- Purpose: closes the front of a robot wrist motor, carries its front bearing, and centres the motor on a strain wave gear.
- 900 a year.
- Datum: the gear's flange face; plus is toward the motor.
- Gear side: a Ø60 recess, 2.5 deep, then a flexing cup of Ø41.1 bore. A flange on the motor shaft turns in the cup, with its rear face at −10.
- Motor side: the casing's face lies at 2.5 and has a Ø60 bore.
- Twelve M3 screws on Ø74 clamp gear, plate and casing together. Up to 85 N m passes through the stack.
- Bearing 20 × 32 × 7, from −3 to 4. Shaft seal 22 × 30 × 4 just in front of it, against the gear's grease.
- The shaft is Ø22 at the seal and turns at 3030 rpm. It must run within 0.015 of the gear's axis.

What matters here is one axis shared by gear, bearing and casing. I turn the plate from 6061 bar and cut the register, both seats and the casing's pilot in the same chucking, so no re-clamping error enters the 0.015.

The register is Ø59.98 and 2 deep, and stays 0.5 off the recess's floor, so the flange seats first. The pilot on the other side has the same diameter and is also 2 long.

The flange is 2.5 thick, which is enough because it is only squeezed. At 85 N m each of the twelve screw positions passes 85 / (12 × 0.037) = 190 N by friction.

A Ø37 nose reaches into the gear's cup to house seal and bearing. It leaves 2 mm to the flexing wall and 1.5 to the shaft's flange. Its wall round the bearing is 2.5. The bearing's seat is 0.01 under size on the diameter for a light press, and the seal rests on a narrow lip at the front.

The part in FreeCAD (millimetres):

```python
"""Small front plate. The gear's flange face, the brief's datum, lies at z = -25 here; plus is toward the motor."""

import math
import FreeCAD as App
import Part
from FreeCAD import Vector

PILOT = 0.01
RACE_FIT = 0.005
LEAD = 0.5  # lead-in chamfer
CLEAR = {2: 2.4, 2.5: 2.9, 3: 3.4, 4: 4.5, 5: 5.5, 8: 9}

gear_r = 40
spline_r = 30
hat = -25
register = 2
gear_screw = (3, 25)
gear_circle = 37
plate = -22.5
nose_r = 18.5
nose = -33.5
plate_pilot = 2
stator_r = 30
front_seal = (22, 30, 4)
front_bearing = (20, 32, 7)
front_at = -28

GEAR_SCREWS = 12
flange_out = gear_r - 0.25


def polar(r, angle, z=0):
    return Vector(r * math.cos(math.radians(angle)), r * math.sin(math.radians(angle)), z)


def circle_of(count, r, z, start=0):
    """Places on a bolt circle."""
    return [polar(r, start + 360 * k / count, z) for k in range(count)]


def section(outside, inside):
    """The half section between two outlines, both given from below upward."""
    points = [Vector(r, 0, z) for r, z in [*outside, *inside[::-1], outside[0]]]
    return Part.Face(Part.makePolygon(points))


def turned(outside, inside, holes):
    """A piece that is only turned and drilled."""
    part = section(outside, inside).revolve(Vector(0, 0, 0), Vector(0, 0, 1), 360)
    return part.cut(holes)


def plate_outside():
    """Its register enters the flexspline's brim, and so centres the motor on the reducer: the wave generator runs within 0.015 of the gear's axis."""
    pilot, top, register_r, foot = stator_r - PILOT, plate + plate_pilot, spline_r - PILOT, hat - register
    return [(nose_r - LEAD, nose), (nose_r, nose + LEAD), (nose_r, foot), (register_r - 0.3, foot), (register_r, foot + 0.3), (register_r, hat),
            (flange_out, hat), (flange_out, plate), (pilot, plate), (pilot, top - LEAD), (pilot - LEAD, top)]


def plate_inside():
    track, seal, seat, top = front_seal[0] / 2 + 1, front_seal[1] / 2, front_bearing[1] / 2 - RACE_FIT, plate + plate_pilot
    floor = front_at - front_seal[2] - 0.3
    return [(track, nose), (track, floor), (seal, floor), (seal, front_at), (seat, front_at), (seat, top - LEAD), (seat + LEAD, top)]


def plate_holes():
    over = 1
    places = circle_of(GEAR_SCREWS, gear_circle, hat - over, 180 / GEAR_SCREWS)
    return [Part.makeCylinder(CLEAR[gear_screw[0]] / 2, plate - hat + 2 * over, place) for place in places]


result = turned(plate_outside(), plate_inside(), plate_holes())
Part.show(result)
```
